The topmost cold screen in a liquid nitrogen trap between an oil diffusion pump and a gate valve. It catches oil and water vapour that would otherwise pass near the housing wall. Depths are from the valve face.

- Valve opening: 400 mm bore, which must stay clear.
- Straight lines from the pump, past the lower screens, reach radius 204 mm or more at 23 mm depth. They must end on this part.
- Housing neck: 424 mm bore, warm. Stay at least 4 mm away, but leave little room for vapour that comes up behind the nitrogen vessel.
- Vessel: its inner wall, 480 mm bore, ends at 74 mm depth.
- Support and cooling: four copper uprights, 3 mm thick and 90° apart. Their tops slope from radius 215.7 mm at 63.8 mm depth to radius 237.6 mm at 76.5 mm.
- It must stay below 160 K, where ice starts to leave.
- Washed by hand with solvent, through the opening.
- 60 a year.

Lines from the pump arrive at radius 204 mm or more, so the opening has a radius of 200 mm. That stops them and leaves the valve's full bore free.

From the opening a collar drops 35 mm, then a skirt spreads outward at 30°. The collar is 413.6 mm outside, 5.2 mm from the warm neck. This narrows the way for vapour from behind the vessel without touching the wall. The skirt lies on the sloping tops of the four uprights, where it is brazed. Its edge ends about 3 mm below the top of the vessel's inner wall and 1 mm inside it, so hardly any gap is left there.

Heat reaches the nitrogen only through the uprights, and the farthest copper is an eighth of a turn away, up to about 190 mm. Stainless steel would conduct far less and run warmer, so the screen is 0.8 mm copper.

Soft copper spins easily, and the shape never narrows on the way down, so it leaves the mandrel freely. Both edges of the opening are broken 0.25 mm, because a hand passes them during washing.

The part in build123d (millimetres):

```python
"""Upper screen, valve side up. z = 0 is the underside of the rim round the opening, 23 mm below the valve face.

COLLAR_Z and SKIRT_Z are heights in the whole trap, where the valve face is at 363.
"""

from math import radians, tan
from build123d import *

BORE_R = 200
LIP_BREAK = 0.25
CONE = 30
SLOPE = tan(radians(CONE))
SCREEN_T = 0.8
SCREEN_BEND = 4
COLLAR_R, COLLAR_Z, SKIRT_R, SKIRT_Z = 206, 340, 238.5, 286


def rounded(corners):
    """An open line through (x, y) corners; a third number rounds that corner."""
    line = Wire.make_polygon([c[:2] for c in corners], close=False)
    for x, y, radius in (c for c in corners if len(c) == 3):
        line = line.fillet_2d(radius, [line.vertices().sort_by_distance((x, y, 0))[0]])
    return line


def sheet_section(corners, thickness, side):
    """The section of a sheet that lies on one side of a line."""
    return Face(rounded(corners).offset_2d(thickness, side=side))


def spun(inside, thickness):
    """A round sheet piece, from the (r, z) corners of its inside face."""
    rising = inside[-1][1] > inside[0][1]
    with BuildPart() as piece:
        with BuildSketch(Plane.XZ):
            add(sheet_section(inside, thickness, Side.RIGHT if rising else Side.LEFT))
        revolve(axis=Axis.Z)
    return piece.part


def skirt_z(r):
    return SKIRT_Z + (SKIRT_R - r) * SLOPE


def upper_screen_line():
    return [(BORE_R, 0), (COLLAR_R, 0, SCREEN_BEND / 2), (COLLAR_R, skirt_z(COLLAR_R) - COLLAR_Z, SCREEN_BEND), (SKIRT_R, SKIRT_Z - COLLAR_Z)]


with BuildPart() as screen:
    add(spun(upper_screen_line(), SCREEN_T))
    bore = screen.faces().filter_by(GeomType.CYLINDER).sort_by(SortBy.AREA)[0]  # a hand passes it to wash the trap
    chamfer(bore.edges().filter_by(GeomType.CIRCLE), LIP_BREAK)

result = screen.part
```
